This part joins the rail's four guide blocks and ball nut to the carriage plate above the covers. Datum: the plane of the block tops, z = 0, at the carriage's centre.

- Blocks: centres at x ±65, y ±43, each with four M5 threads, 36 × 32 mm apart.
- Nut block: 20 mm thick, 60 wide, centred on x = 0, top at z = 6, with M5 threads at y ±22. It pushes with up to 1,000 N along x, on the ball screw's axis at z = −24.
- Carriage plate: underside at z = 38, M5 clearance holes at x ±30 and ±90, y ±49. It has a 5 mm dowel hole at (−60, −49) and a dowel slot at (60, 49).
- Fixed covers: the middle one fills y ±43 from z = 25 up, with edges folded down to z = 14. The outer ones start at y ±55, z = 22. Side walls stand at y ±66.
- Buffers: two at each end, 20 mm across, at y ±12, z = 13.5, touching at x = ±110 and taking 7 J.

It carries about 35 kg and 330 N m of tilt at peak. We need 500 a year.

The load has to leave the rail through two 12 mm gaps between the covers. Two ears, 10 mm thick and 220 long, pass through with 1 mm free on each side. They stand only 6 mm outside the guides' centre lines, so the tilt goes almost straight down into the blocks: 330 / 0.098 = 3.4 kN an ear.

The plate is 12 mm thick and ends 2 mm under the cover's folded edges. A groove 20.04 mm wide and 6 deep takes the nut block, so thrust passes through its walls and doesn't shear the two countersunk screws. It does pull on them: it acts 27 mm below the walls' middle, and so tips the block with 27 N m. Over the 10 mm from the screws to the block's edge that makes 2.7 kN, or 1.35 kN a screw; tightened to 5 N m, each clamps with about 5 kN.

At each end a raised pad, 48 mm wide and reaching z = 23.5, meets both buffers over their whole faces.

Two 5 mm dowels, pressed into reamed holes on a diagonal, locate the carriage plate, and eight M5 hold it. I mill it in one piece from 6061-T6 and anodise it: at 500 a year it needs no tool of its own.

The model, in CadQuery:

```python
"""Slider."""

import cadquery as cq

SLIP = 0.04
PRESS = 0.03
PITCH = {5: 0.8}
CLEAR = {5: 5.5}
COUNTERBORE = {5: 9}
COUNTERSINK = 2.24  # ISO 10642 head, in diameters
SUNK = 0.3  # a head lies this far under the face
DOWEL_D, DOWEL_LENGTH = 5, 12  # on the carriage
SEAT_Z = 44
BUFFER_Z, BUFFER_D = 87.5, 20
GUIDE_TOP, GUIDE_M = 30, 5
GUIDE_HOLES = (36, 32)
GUIDE_X, GUIDE_Y = 65, 43
LENGTH, W, T = 220, 130, 12
EAR = (44, 54)
SLOT = 6
EAR_SCREWS = (60, 4)
STRIKER = (15, 48)
NUT_BLOCK_T, NUT_BLOCK_SCREWS = 20, 44
CARRIAGE_Z = 112
SLIDER_Z = SEAT_Z + GUIDE_TOP
STRIKER_TOP = BUFFER_Z + BUFFER_D / 2
UP = (True, True, False)
SIDES = (-1, 1)

ear = CARRIAGE_Z - SLIDER_Z
ear_y = sum(EAR) / 2
striker_x = (LENGTH - STRIKER[0]) / 2

block_screws = [
    (i * GUIDE_X + k * GUIDE_HOLES[0] / 2, j * GUIDE_Y + n * GUIDE_HOLES[1] / 2)
    for i in SIDES for j in SIDES for k in SIDES for n in SIDES
]
nut_block_screws = [(0, side * NUT_BLOCK_SCREWS / 2) for side in SIDES]
ear_dowels = [(side * EAR_SCREWS[0], side * ear_y) for side in SIDES]

slider = (
    cq.Workplane("XY")
    .box(LENGTH, W, T, centered=UP)
    .pushPoints([(0, side * ear_y) for side in SIDES])
    .box(LENGTH, EAR[1] - EAR[0], ear, centered=UP)
    .pushPoints([(side * striker_x, 0) for side in SIDES])  # these meet the buffers' whole faces
    .box(*STRIKER, STRIKER_TOP - SLIDER_Z, centered=UP)
    .cut(cq.Workplane("XY").box(NUT_BLOCK_T + SLIP, W, SLOT, centered=UP))
)

# Screws down through the plate
plate_top = cq.Workplane("XY", origin=(0, 0, T))
slider = (
    slider.copyWorkplane(plate_top)
    .pushPoints(block_screws)
    .cboreHole(CLEAR[GUIDE_M], COUNTERBORE[GUIDE_M], GUIDE_M + SUNK)
    .copyWorkplane(plate_top)
    .pushPoints(nut_block_screws)
    .cskHole(CLEAR[5], COUNTERSINK * 5, 90)
)

# Blind threads, with the tap drill's hole four pitches deeper,
# and blind dowel holes, with the drill's hole 2 deeper
ear_top = cq.Workplane("XY", origin=(0, 0, ear))
dowel_hole = DOWEL_D - PRESS
slider = (
    slider.copyWorkplane(ear_top)
    .rarray(EAR_SCREWS[0], 2 * ear_y, EAR_SCREWS[1], 2)
    .cboreHole(5 - PITCH[5], 5, 12, 12 + 4 * PITCH[5])
    .copyWorkplane(ear_top)
    .pushPoints(ear_dowels)
    .cboreHole(round(dowel_hole - 0.2, 1), dowel_hole, DOWEL_LENGTH / 2, DOWEL_LENGTH / 2 + 2)
)

result = slider
```
